- Locks a folding joint in a drone's arm. It is worked by a gloved hand without tools, and must stay on the arm when open.
- Datum: the plane where the joint's halves meet; plus is outward.
- Inner half: external thread M52 x 2 from -28 to -13 mm, then 48 mm round.
- Outer half: 48 mm round up to +25 mm, then 44 mm up to +70 mm, then a 40 mm tube with over 200 mm free.
- The knuckle reaches +7 mm and must be clear before the arm can fold.
- Load: 79 N m of bending at the datum, at the highest thrust.
- Constant vibration must not unscrew it. Mud and rain.
- Yearly need: 400.

A nut that pulls on the outer half's step clamps the joint all round, so I make this a union nut 88 mm long. It is turned from 6061-T6 and anodised. The thread and all bores are cut in one chucking, because the shoulder must run square to the thread.

The thread is 10 mm long, with a 4 mm relief behind it. The bore is then 48.1 mm over both noses, up to the shoulder at +25 mm, and 44.2 mm over the barrel. The 0.1 mm fit lets the sleeve carry bending as a tube. If it carried all of it, the 1.8 mm wall at the relief would see 82 N m / 4,020 mm³ = 20 MPa.

Moved outward by 36 mm, its mouth stands at +11 mm, clear of the knuckle. A groove of 47.4 mm holds an O-ring of 2 mm cord, squeezed by 0.3 mm on the barrel; its drag resists shaking loose. The outside is 56 mm for the hand, tapering to 49 mm at the outer end. A muddy glove slips on a smooth cylinder, so a plain sleeve tightened dry may not come undone in the rain, and one closed in the rain may not be tight. That is why it has twelve lengthwise flutes, 5 mm wide and 1.5 mm deep, from 0 to the taper, where they run out and let the mud leave. A 5 mm end mill cuts them before the sleeve is anodised. They leave 2.4 mm of wall over the noses, more than the 1.8 mm at the relief.

The part in CadQuery (millimetres):

```python
"""Lock sleeve. A union nut: it screws onto the root and pulls on the back of the tip's nose, which clamps the fold's faces together."""

import cadquery as cq

EDGE = 0.5  # lead-in chamfer
SLIP = 0.1  # play between machined faces
NOSE_D = 48
THREAD_D = 52
TIP_NOSE = 25
BARREL_D = 44
SLEEVE_D, SLEEVE_MOUTH, SLEEVE_END, SLEEVE_TAPER, SLEEVE_SMALL = 56, 25, 63, 13, 49
SLEEVE_THREAD = 10
SLEEVE_RELIEF = 4
BRAKE_Z = 30
BRAKE_GROOVE = 47.4
BRAKE_W = 2.8
SLEEVE_FLUTES, SLEEVE_FLUTE_W, SLEEVE_FLUTE_DEPTH, SLEEVE_FLUTE_FROM = 12, 5, 1.5, 0  # grip for a muddy glove


def half_section(points):
    """The outline of a turned shape, from (radius, z) points."""
    return cq.Workplane("XZ").polyline(points).close()


def turned(outside, inside):
    return half_section([*outside, *inside[::-1]]).revolve(360, (0, 0, 0), (0, 1, 0))


def sleeve_profile():
    r, crest, bore, neck = SLEEVE_D / 2, THREAD_D / 2, (NOSE_D + SLIP) / 2, BARREL_D / 2 + SLIP
    outside = [(SLEEVE_SMALL / 2, SLEEVE_END), (r, SLEEVE_END - SLEEVE_TAPER), (r, EDGE - SLEEVE_MOUTH), (r - EDGE, -SLEEVE_MOUTH)]
    relief = SLEEVE_THREAD + SLEEVE_RELIEF - SLEEVE_MOUTH
    inside = [(neck, SLEEVE_END), (neck, TIP_NOSE + 0.3), (neck + 0.3, TIP_NOSE), (bore, TIP_NOSE), (bore, relief + EDGE), (bore + EDGE, relief), (crest, relief), (crest, -SLEEVE_MOUTH)]
    return outside, inside


SLEEVE_GROOVES = [(THREAD_D + 0.4, SLEEVE_THREAD - SLEEVE_MOUTH, SLEEVE_RELIEF), (BRAKE_GROOVE, BRAKE_Z - BRAKE_W / 2, BRAKE_W)]  # diameter, start, width

# the end mill's path at +x; it runs out on the taper
flute = (
    cq.Workplane("YZ", origin=(SLEEVE_D / 2 - SLEEVE_FLUTE_DEPTH, 0, (SLEEVE_FLUTE_FROM + SLEEVE_END) / 2))
    .slot2D(SLEEVE_END - SLEEVE_FLUTE_FROM, SLEEVE_FLUTE_W, 90)
    .extrude(2 * SLEEVE_FLUTE_DEPTH)
)

sleeve = turned(*sleeve_profile())
for d, z, width in SLEEVE_GROOVES:
    sleeve = sleeve.cut(cq.Workplane("XY", origin=(0, 0, z)).circle(d / 2).extrude(width))
for i in range(SLEEVE_FLUTES):
    sleeve = sleeve.cut(flute.rotate((0, 0, 0), (0, 0, 1), i * 360 / SLEEVE_FLUTES))

result = sleeve
```
